A phone table slides sideways under a fixed motor, and this toothed bar along the table's edge takes the drive. It lies on a flat seat 170 mm long and 9 mm wide. From the seat's middle, an M3 pan-head screw passes at +80 mm. At -80 mm a fixed metal sleeve, 4.4 mm across, stands 3.8 mm above the seat with the same kind of screw clamped on top; heads are 5.6 mm across and 2.4 mm high. The acetal pinion has 30 teeth, module 1, 20 degrees, and a 6.5 mm face. Its axis is 20 mm above the seat, and it works from -54 to +29 mm. It pushes with up to 13 N along the bar and 4.7 N down. Grease is not allowed, and the air is damp in summer and dry in winter. We need one a year.

The pinion's pitch radius is 15 mm, so the pitch line lies 5 mm over the seat and the bar is 6 mm high. I choose PA6 because it runs dry on acetal. It grows by up to 0.8% in room air, which is 1.3 mm over the 160 mm between the screws.

So only the +80 mm end is screwed tight, in a counterbore that leaves a 3.6 mm floor. The other end has a slot 4.6 mm wide that lets the bar grow 1.6 mm or shrink 0.4 mm. Its floor lies 0.2 mm below the sleeve's top, so the tight screw never grips it.

The 47 tooth spaces reach 73 mm each way from the middle. That covers the pinion's path and leaves solid ends for the screws. For a single piece I saw and mill the blank, then mill the tooth spaces one by one with a module 1, 20 degree rack cutter, moving the bar 3.142 mm each time.

CAD program (CadQuery, mm):

```python
"""Table rack."""

import math
import cadquery as cq

M3_CLEAR = 3.4
M3_HEAD_ROOM = 6
M3_HEAD_H = 2.4
MODULE = 1
PRESSURE = 20
PITCH = math.pi * MODULE
RACK_W, RACK_H, RACK_END, RACK_LAND = 9, 6, 5, 9
RACK_SWELL, RACK_SHRINK = 1.6, 0.4  # nylon grows by up to 0.8% in room air, and shrinks in the cold
SLEEVE_D = 4.4
SLEEVE_PLAY = 0.2
RACK_SLOT_W = SLEEVE_D + SLEEVE_PLAY
TABLE_W = 170
TABLE_RACK_L = TABLE_W


def rack_holes(length):
    return [-length / 2 + RACK_END, length / 2 - RACK_END]


def rack_gaps(length):
    """An odd number of tooth gaps, so that one lies in the middle."""
    return 2 * int((length / 2 - RACK_LAND) / PITCH - 0.5) + 1


length = TABLE_RACK_L

flank = math.tan(math.radians(PRESSURE))
mouth, root, floor = PITCH / 4 + MODULE * flank, PITCH / 4 - 1.25 * MODULE * flank, RACK_H - 2.25 * MODULE
gaps = (
    cq.Sketch()
    .rarray(PITCH, 1, rack_gaps(length), 1)
    .polygon([(-root, floor), (root, floor), (mouth, RACK_H), (-mouth, RACK_H), (-root, floor)])
)
bar = (
    cq.Workplane("XY")
    .box(length, RACK_W, RACK_H, centered=(True, True, False))
    .cut(cq.Workplane("XZ").placeSketch(gaps).extrude(RACK_W, both=True))
)

free, fixed = rack_holes(length)
top = cq.Workplane("XY", origin=(0, 0, RACK_H))
bar = bar.copyWorkplane(top).pushPoints([(fixed, 0)]).cboreHole(M3_CLEAR, M3_HEAD_ROOM, M3_HEAD_H)
for width, depth in ((M3_HEAD_ROOM, M3_HEAD_H), (RACK_SLOT_W, RACK_H)):  # this end slides on its sleeve as the rack swells
    bar = (
        bar.copyWorkplane(top)
        .pushPoints([(free + (RACK_SWELL - RACK_SHRINK) / 2, 0)])
        .slot2D(RACK_SWELL + RACK_SHRINK + width, width)
        .cutBlind(-depth)
    )

result = bar
```
